This is the radiator front of a 1:43 tractor, ahead of its metal bonnet. Datum: ground under the front axle, x rearward, z up, mm.

- Bonnet: begins at x 3, 13.6 wide and 38.9 high, with a crease at z 35.4; run flush with it. Its inside is 11.6 wide at z 18.6, narrows 1.5° a side upward and has its roof at z 37.5. A tab under the roof, 4 wide and 1.2 thick, reaches 2 forward.
- Chassis nose: top at z 22.2 on the middle plane, falling 1.5° to both sides, with a 1.4 hole at x −4.3.
- Headlamps: at x −0.5, z 34.5, their stems point inward from y ±7 to ±5.2. Stems are 1.4 across there; a moulding stub up to 0.5 may stand on their ends.
- A finger pushes the nose sideways with 3 N.
- 30,000 a year, painted; fine radiator slots wanted.

Fine slots and a lapped joint suit an ABS moulding, painted with the bonnet's colour. Each side has nine slots at 1.38 mm pitch. They are blind, 0.8 mm deep in a wall about 2 mm thick or more, so the shell stays closed and stiff. They flare from 0.44 mm at the floor to about 0.8 mm at the face. Two slides that meet on the centre bar can therefore draw out of them.

Two lips 1.2 mm thick reach 2 mm under the bonnet with 0.1 mm of play, and the bonnet's tab enters a notch between them. The lips take the 3 N sideways push. A peg in the chassis nose holds the lower end, and the bottom edge is cut to the nose's 1.5-degree fall so that it sits on faces.

The lamp sockets are about 1.5 mm across and end at y ±5.2, as the stems do. A narrower relief goes 0.6 mm deeper and clears the stub on the stem.

The part in CadQuery (millimetres):

```python
"""Grille."""

from math import radians, sqrt, tan
import cadquery as cq

DRAFT = 1.5
CORE_DRAFT = 2.5
CAST_R = 0.4
PEG_D = 1.1
PEG_L = 1.4
SNUG, PLAY, ROOM = 0.05, 0.1, 0.2  # a side, where one piece aims another, locates it, or only clears it
LAMP_TENON_L = 1.8
GATE_ROOM = 0.6
LAMP_RELIEF_D = 1
FRAME_Z = 22.2
RAIL_Z = 18.6
TAIL_X = 62
NOSE_X, SEAM_X, PANEL_X, TANK_X = -6.3, 3, 27, 33.9
HOOD_HALF, HOOD_Z, CREASE_Z, CREASE, BEAD_T, BEAD_H = 6.8, 38.9, 35.4, 0.15, 0.1, 0.35
NOSE_BOW, NOSE_LEAN, CORNER_R, SHOULDER_R, CROWN_R = 0.9, 2.5, 3, 2.4, 40
STRIP_HALF, STRIP_H, SEAM_GAP = 1.1, 0.15, 0.1
HOOD_WALL = 1
ROOF_Z = 37.5
HOOD_ROOM_X = (-5, 32.7)
LAP_L, LAP_T, TAB_W = 2, 1.2, 4  # two lips of the grille reach under the bonnet, and a tab of the bonnet under the grille
PANEL, PANEL_Y, PANEL_T = (-0.2, PANEL_X + 0.4, 21, 35.1), 7, 0.4
SLOTS, SLOT_Z, SLOT_PITCH, SLOT_X, SLOT_Y = 9, 23.3, 1.38, -1.5, 1.4
SLOT = [(-0.3, 0.5), (0.2, 0.33), (0.8, 0.22)]  # depth and half height
RADIATOR_CAP_X = 0.2
RADIATOR_CAP = (0.95, 0.7, 0.45)
GRILLE_PEG_X = -4.3
LAMP_REACH = 3
STEM_D = 1.4
HEADLAMP = (-0.5, PANEL_Y + LAMP_REACH, 34.5)
SIDES = (-1, 1)


def span(plane, x0, x1, z0, z1, grow=0):
    """A sketch rectangle between its bounds."""
    return plane.center((x0 + x1) / 2, (z0 + z1) / 2).rect(x1 - x0 + 2 * grow, z1 - z0 + 2 * grow)


def tapered(d, depth, start, way):
    """A cored hole, which narrows as it goes in."""
    return cq.Solid.makeCone(
        d / 2, d / 2 - depth * tan(radians(CORE_DRAFT)), depth, cq.Vector(*start), cq.Vector(*way)
    )


def ahead(x):
    """All that lies ahead of a cross plane."""
    return cq.Workplane(origin=(x - TAIL_X, 0, 0)).box(2 * TAIL_X, 2 * TAIL_X, 2 * TAIL_X)


def ridge(z, half):
    """All that lies under a top face of the chassis, which falls to both sides by its draft; what sits there is cut to match."""
    foot, edge_z = half + z * tan(radians(CORE_DRAFT)), z - half * tan(radians(DRAFT))
    return (
        cq.Workplane("YZ")
        .polyline([(-foot, 0), (foot, 0), (half, edge_z), (0, z), (-half, edge_z)])
        .close()
        .extrude(TAIL_X, both=True)
    )


def hood_plan(inset=0, z=0):
    """The outline from the tail round the bowed nose and back, open at the tail."""
    half, x, r = HOOD_HALF - inset, NOSE_X + inset, CORNER_R - inset
    bow_r = (half**2 + NOSE_BOW**2) / (2 * NOSE_BOW)
    reach = sqrt((bow_r - r) ** 2 - (half - r) ** 2)  # from the bow's centre forward to the corner's
    corner_x = x + bow_r - reach
    grow = bow_r / (bow_r - r)
    bow_x, bow_y = x + bow_r - grow * reach, grow * (half - r)
    return (
        cq.Workplane(origin=(0, 0, z))
        .moveTo(TANK_X, half)
        .lineTo(corner_x, half)
        .tangentArcPoint((bow_x, bow_y), relative=False)
        .threePointArc((x, 0), (bow_x, -bow_y))
        .tangentArcPoint((corner_x, -half), relative=False)
        .lineTo(TANK_X, -half)
    )


def set_back(z):
    """How far the leaning nose lies behind its place at the crease."""
    return (CREASE_Z - z) * tan(radians(NOSE_LEAN))


def hood_room(inset=0):
    return (
        span(cq.Workplane(origin=(0, 0, RAIL_Z)), *HOOD_ROOM_X, HOOD_WALL - HOOD_HALF, HOOD_HALF - HOOD_WALL, -inset)
        .extrude(ROOF_Z - RAIL_Z - inset, taper=DRAFT)
        .edges("not(<Z or >Z)")
        .fillet(SHOULDER_R)
        .faces(">Z")
        .edges()
        .fillet(max(SHOULDER_R - HOOD_WALL - inset, CAST_R))
    )


def tab_room():
    """The grille's room for the bonnet's tab."""
    return (
        cq.Workplane(origin=(SEAM_X, 0, ROOF_Z + PLAY))
        .workplane(invert=True)
        .rect(2 * (LAP_L + 2 * ROOM), TAB_W + 2 * ROOM)
        .extrude(2 * LAP_T, taper=-CORE_DRAFT)
    )


def hood():
    """Grille shell and bonnet as one solid form, before the seam parts them."""
    top, tail = HOOD_Z + STRIP_H, TANK_X - 2 * CREASE
    crown = (
        cq.Workplane("YZ", origin=(2 * NOSE_X, 0, HOOD_Z - CROWN_R))
        .circle(CROWN_R)
        .extrude(2 * TANK_X - 2 * NOSE_X)
    )
    skin = (
        hood_plan(0, CREASE_Z)
        .close()
        .extrude(top - CREASE_Z)
        .intersect(crown)
        .faces(">Z")
        .edges("not >X")
        .fillet(SHOULDER_R)
    )
    bead = hood_plan(-BEAD_T, CREASE_Z).close().extrude(BEAD_H)
    plan = cq.Face.makeFromWires(hood_plan(CREASE, CREASE_Z).close().val())
    walls = cq.Solid.extrudeLinear(plan, cq.Vector(set_back(0), 0, -CREASE_Z))
    strip = (  # centre bar, which runs on over the top
        cq.Workplane("XZ")
        .polyline([(NOSE_X - STRIP_H + set_back(z), z) for z in (top, RAIL_Z)] + [(tail, RAIL_Z), (tail, top)])
        .close()
        .extrude(STRIP_HALF, both=True)
        .edges("|Y")
        .edges(">Z")
        .fillet(SHOULDER_R + STRIP_H)
    )
    panel = span(cq.Workplane("XZ", origin=(0, PANEL_T - PANEL_Y, 0)), *PANEL).extrude(PANEL_T, taper=50)
    return (
        skin.union(bead)
        .union(walls)
        .union(strip)
        .union(panel)
        .union(panel.mirror("XZ"))
        .cut(ridge(FRAME_Z, 2 * HOOD_HALF))
    )


slot = (
    cq.Workplane("YZ", origin=(TANK_X, 0, 0))
    .polyline([(HOOD_HALF - CREASE - depth, side * half) for side in SIDES for depth, half in SLOT[::side]])
    .close()
    .sweep(hood_plan(CREASE).wire())
    .cut(cq.Workplane().box(4 * HOOD_HALF, 2 * SLOT_Y, SLOT_PITCH))
)

grille = (
    hood()
    .intersect(ahead(SEAM_X - SEAM_GAP))
    .union(hood_room(PLAY).cut(ridge(FRAME_Z, 2 * HOOD_HALF)))
    .intersect(ahead(SEAM_X + LAP_L))
    .cut(hood_room(PLAY + LAP_T))
    .cut(tab_room())
)
for z in (SLOT_Z + k * SLOT_PITCH for k in range(SLOTS)):
    grille = grille.cut(slot.translate((set_back(z), 0, z)).intersect(ahead(SLOT_X)))
for side in SIDES:
    x, z, way = HEADLAMP[0], HEADLAMP[2], (0, -side, 0)
    grille = grille.cut(
        cq.Workplane(obj=tapered(STEM_D + 2 * SNUG, LAMP_TENON_L, (x, side * PANEL_Y, z), way))
    ).cut(
        cq.Workplane(obj=tapered(LAMP_RELIEF_D, GATE_ROOM, (x, side * (PANEL_Y - LAMP_TENON_L), z), way))
    )
peg = cq.Workplane(origin=(GRILLE_PEG_X, 0, FRAME_Z)).circle(PEG_D / 2).extrude(-PEG_L)
radiator_cap = cq.Workplane(obj=cq.Solid.makeCone(*RADIATOR_CAP, cq.Vector(RADIATOR_CAP_X, 0, HOOD_Z)))

result = grille.union(peg).union(radiator_cap)
```
